Two joints of a camera crane use the same removable pin, so 24 are needed a year. Both forks measure 42 mm over their outer faces and have 8 mm holes. In the first, a jack's rod pulls or pushes up to 2.8 kN through a bush 12 mm wide in the middle, and the fork's legs begin 8.5 mm from the middle. In the second, a rod end's ball, 12 mm wide, carries 1.4 kN with supports close against both its sides; there, a moving cheek passes 4.5 mm outside each outer face. The pin must come out with hand tools after years in a studio.

The holes fix the diameter: 7.98 mm, a close sliding fit in 8. A head at one end and a clip at the other let the pin come out without a press.

Between head and clip groove the grip is 42.1 mm, so the clip snaps in without force. The head is 11.5 mm across and 2.5 mm thick, and the tail reaches 3 mm past the grip. Both stay inside the 4.5 mm gap, with 1.4 mm left at the tail. The groove is 6 mm across and 0.8 mm wide, for a standard clip, and lies outside the loaded length.

The jack decides the stress. With evenly spread pressure, bending is 1400 × 11.75 / 50 = 330 MPa. Stainless 420 resists rust, but annealed it yields at about 345 MPa. That leaves almost nothing in a stall, so annealed bar won't do. The pin is made from 420 bar bought hardened and tempered, with a yield of at least 600 MPa: 1.8 times the stress, and carbide tools still turn it. A note in the program states the bar, its condition and its yield. The pin is turned against the tailstock, grooved, parted off and passivated.

CAD program (build123d, mm):

```python
"""Eye pin. For the rod end at the nose, and the jack's push rod. Its head bears on z = 0; a DIN 6799 clip holds it."""

from build123d import *

EYE_PIN = 8
FORK_HALF = 21
PIN_END, CLIP_GROOVE_D, CLIP_GROOVE_W = 3, 6, 0.8  # for a DIN 6799 clip
LEAD_IN = 0.5


def section(*corners):
    """Half the section of a round piece, through corners (diameter, z) or (diameter, z, chamfer)."""
    points = []
    for before, (d, z, *broken), after in zip(corners[-1:] + corners[:-1], corners, corners[1:] + corners[:1]):
        here = Vector(d / 2, 0, z)
        ways = [(Vector(c[0] / 2, 0, c[1]) - here).normalized() for c in (before, after)]
        points += [here + way * broken[0] for way in ways] if broken else [here]
    return Face(Wire.make_polygon(points))


def revolved(*corners):
    with BuildPart() as piece:
        revolve(section(*corners), Axis.Z)
    return piece.part


# Stainless 420 bar, bought hardened and tempered, yield at least 600 MPa; not annealed: the jack bends the pin at 330 MPa
grip, d, head = 2 * FORK_HALF + 0.1, EYE_PIN - 0.02, 11.5

result = revolved((0, -grip - PIN_END), (d, -grip - PIN_END, LEAD_IN), (d, -grip - CLIP_GROOVE_W), (CLIP_GROOVE_D, -grip - CLIP_GROOVE_W), (CLIP_GROOVE_D, -grip), (d, -grip),
                (d, 0), (head, 0), (head, 2.5, LEAD_IN), (0, 2.5))
```
